Each shaker holds its microplates with six of these springs, 18,000 a year, which stand on the tray's floor and may have a plate on either side. With the spring's centre on the floor as datum, two M3 threads lie 24 mm either way along it; a seated plate's foot, 2.4 mm high, comes to 6.3 to 6.6 mm from the centre line, its wall stands 2 mm further off, and its top edge is 14.35 mm up. The spring must press that edge outward and down with at least 2 N, against the 1.6 N that a 120 g plate pulls at full speed, yet let the foot be pushed past by hand with about 8 N. It is wiped with 70% ethanol.

A soft spring in this little room means thin strip: 0.2 mm stainless 301, rolled full hard, which also stands the ethanol. Soft strip would stay bent: 8 N at the height of the plate's edge puts about 450 MPa into the leaf's root, and soft 301 yields below 300 MPa. At 18,000 a year it is stamped and formed in dies.

Two leaves, 38 mm wide, rise at 71° from a common base to 20 mm. Each ends in a rounded hook whose crown is 10.7 mm from the centre line and 16.5 mm up. That is above the plate's top edge, so the leaf leans over the edge and presses it down as well as outward. The crown stands about 2 mm beyond the seated wall, which sets the preload. I estimate 2.2 to 3.9 N, to be tested on new springs and again after many loadings, since any set closes the leaves and lowers the force toward the 2 N needed.

The crown's 3.3 mm inner radius lets the plate's foot slide past.

The ears with the screw holes join the base by a 4.5 mm waist. It twists and so softens the spring, and its root is rounded to 2.2 mm because the stress gathers there. The leaf's root radius is 0.8 mm, four thicknesses.

The model, in CadQuery:

```python
"""Clip."""

import math
import cadquery as cq


def sin(degrees):
    return math.sin(math.radians(degrees))


def cos(degrees):
    return math.cos(math.radians(degrees))


CLIP_L, CLIP_H, CLIP_T, CLIP_PITCH, EAR_W, EAR_NECK, EAR_R = 54, 20, 0.2, 48, 6, 4.5, 2.2
LEAF_L, LEAF_ANGLE, CLIP_BASE, ROOT_R, HOOK_R, HOOK_ANGLE, HOOK_TIP = 38, 71, 9, 0.8, 3.3, 120, 0.6  # as new; plates press the leaves toward each other, so any set in use closes them
LEAF_RUN = (CLIP_H - (ROOT_R + CLIP_T) * (1 - cos(LEAF_ANGLE)) - (HOOK_R + CLIP_T) * (1 + cos(LEAF_ANGLE))) / sin(LEAF_ANGLE)


def bend(centre, radius, angle):
    """Point of a bend where the strip runs at the given angle."""
    return (centre[0] + radius * sin(angle), centre[1] - radius * cos(angle))


root = (CLIP_BASE / 2, ROOT_R + CLIP_T)
hook = (
    CLIP_BASE / 2 + LEAF_RUN * cos(LEAF_ANGLE) + (ROOT_R - HOOK_R) * sin(LEAF_ANGLE),
    CLIP_H - HOOK_R - CLIP_T,
)
tip_angle = LEAF_ANGLE + HOOK_ANGLE
hook_mid = LEAF_ANGLE + HOOK_ANGLE / 2

leaf = (
    cq.Workplane("XZ")
    .moveTo(CLIP_BASE / 2, 0)
    .threePointArc(bend(root, ROOT_R + CLIP_T, LEAF_ANGLE / 2), bend(root, ROOT_R + CLIP_T, LEAF_ANGLE))
    .lineTo(*bend(hook, HOOK_R + CLIP_T, LEAF_ANGLE))
    .threePointArc(bend(hook, HOOK_R + CLIP_T, hook_mid), bend(hook, HOOK_R + CLIP_T, tip_angle))
    .line(HOOK_TIP * cos(tip_angle), HOOK_TIP * sin(tip_angle))
    .line(-CLIP_T * sin(tip_angle), CLIP_T * cos(tip_angle))
    .lineTo(*bend(hook, HOOK_R, tip_angle))
    .threePointArc(bend(hook, HOOK_R, hook_mid), bend(hook, HOOK_R, LEAF_ANGLE))
    .lineTo(*bend(root, ROOT_R, LEAF_ANGLE))
    .threePointArc(bend(root, ROOT_R, LEAF_ANGLE / 2), (CLIP_BASE / 2, CLIP_T))
    .close()
    .extrude(LEAF_L / 2, both=True)
)

ears = (
    cq.Workplane("XY")
    .rarray(1, CLIP_PITCH, 1, 2)
    .rect(EAR_W, CLIP_L - CLIP_PITCH)
    .extrude(CLIP_T)
    .edges("|Z")
    .fillet(2.5)
)
base = (
    cq.Workplane("XY")
    .rect(CLIP_BASE, LEAF_L)
    .extrude(CLIP_T)
    .union(cq.Workplane("XY").rect(EAR_NECK, CLIP_PITCH).extrude(CLIP_T))  # the ears twist as part of the spring, on a waist with a wide root
    .union(ears)
    .cut(cq.Workplane("XY").rarray(1, CLIP_PITCH, 1, 2).circle(1.7).extrude(CLIP_T))
)
for y, radius in ((LEAF_L / 2 + 1, EAR_R), (CLIP_PITCH / 2, 1)):
    base = (
        base.edges("|Z")
        .filter(lambda e: y - 2.5 < abs(e.Center().y) < y and abs(abs(e.Center().x) - EAR_NECK / 2) < 0.01)
        .fillet(radius)
    )

result = base.union(leaf).union(leaf.mirror("YZ"))
```
